One lens of our microscope objective has to be movable sideways during adjustment, to cancel the centring errors of the others. This is its mount. Heights are from the mount's underside.

- Lens: cemented doublet, 7.6 mm diameter, domed on top with radius 7.5. The dome's top lies at 1.9 mm and the cylindrical edge ends at 0.87. Most of the lens hangs below the mount, in a hollow of 8.2 mm. Leave 7.0 mm of the dome open.
- Neighbours: flat cells below, at 0, and above, at 2.2 mm. All stand in a 15.0 mm bore.
- Adjustment: we expect to need 0.04 mm in any direction; provide twice that. Three pushers of 1.0 mm act radially at height 1.6. A nut then clamps the stack for good.

It works dry, at 10 to 40 C, with light passing through. We build 2,000 objectives a year with one such mount each.

I make the mount a flat ring, 2.2 mm high, so that it slides between its two neighbours and is locked by the clamping alone. It is turned from brass.

The outside is 14.8 mm. In the 15.0 mm bore that gives 0.1 mm each way, over twice the expected 0.04. The lens edge then keeps over 0.15 mm from the hollow below. The outside stays a plain cylinder between broken edges, which the pushers can meet at any angle.

The lens enters from below into a 7.64 mm seat; the 0.04 mm of play holds the cement. At 1.03 mm the seat steps in to 7.0 mm, and the dome rests on that ledge's corner, which sets its height. Only 0.87 mm of the edge is gripped, so the ledge locates the lens and the cement holds it. Seat and outside are turned in one chucking to keep them concentric. Blackening cuts stray light.

The model, in OpenSCAD:

```openscad
// Lower cell.

$fn = 96;

LOWER_CELL_Z = 7.1;
UPPER_CELL_Z = 9.3;
EDGE = 0.15;                    // broken edge
BORE_D = 15.0;                  // centres the whole stack
SLIDING_CELL_D = BORE_D - 0.2;  // the lower cell is pushed sideways until the coma is gone, then locked by the nut
CEMENT = 0.04;                  // play of a lens in its seat, filled with epoxy that bears oil and ethanol

// Lower doublet: flint 1.9 thick under crown, joined at R13
LOWER_DOUBLET_D = 7.6;
LOWER_DOUBLET_CLEAR = 7.0;
LOWER_DOUBLET_Z = 4.9;
LOWER_DOUBLET_T = 4.1;
LOWER_DOUBLET_UPPER = -7.5;     // radius of the upper face

// How far a lens face lies above its vertex at diameter d.
function sag(radius, d) = radius - sign(radius) * sqrt(radius^2 - d^2 / 4);

height = UPPER_CELL_Z - LOWER_CELL_Z;
seat_d = LOWER_DOUBLET_D + CEMENT;

// The ledge that the lens's upper face bears on.
ledge = LOWER_DOUBLET_Z + LOWER_DOUBLET_T
    + sag(LOWER_DOUBLET_UPPER, LOWER_DOUBLET_CLEAR) - LOWER_CELL_Z;

// A cylinder with both edges broken.
function barrel(d, bottom, top, edge = EDGE) = [
    [d / 2 - edge, bottom],
    [d / 2, bottom + edge],
    [d / 2, top - edge],
    [d / 2 - edge, top]
];

// Bore of the cell, from the top down: the clear opening, the ledge and the seat.
bore = [
    [LOWER_DOUBLET_CLEAR / 2, height],
    [LOWER_DOUBLET_CLEAR / 2, ledge],
    [seat_d / 2, ledge],
    [seat_d / 2, 0]
];

// The half section, revolved.
module lower_cell() {
    rotate_extrude()
        polygon(concat(barrel(SLIDING_CELL_D, 0, height), bore));
}

lower_cell();
```
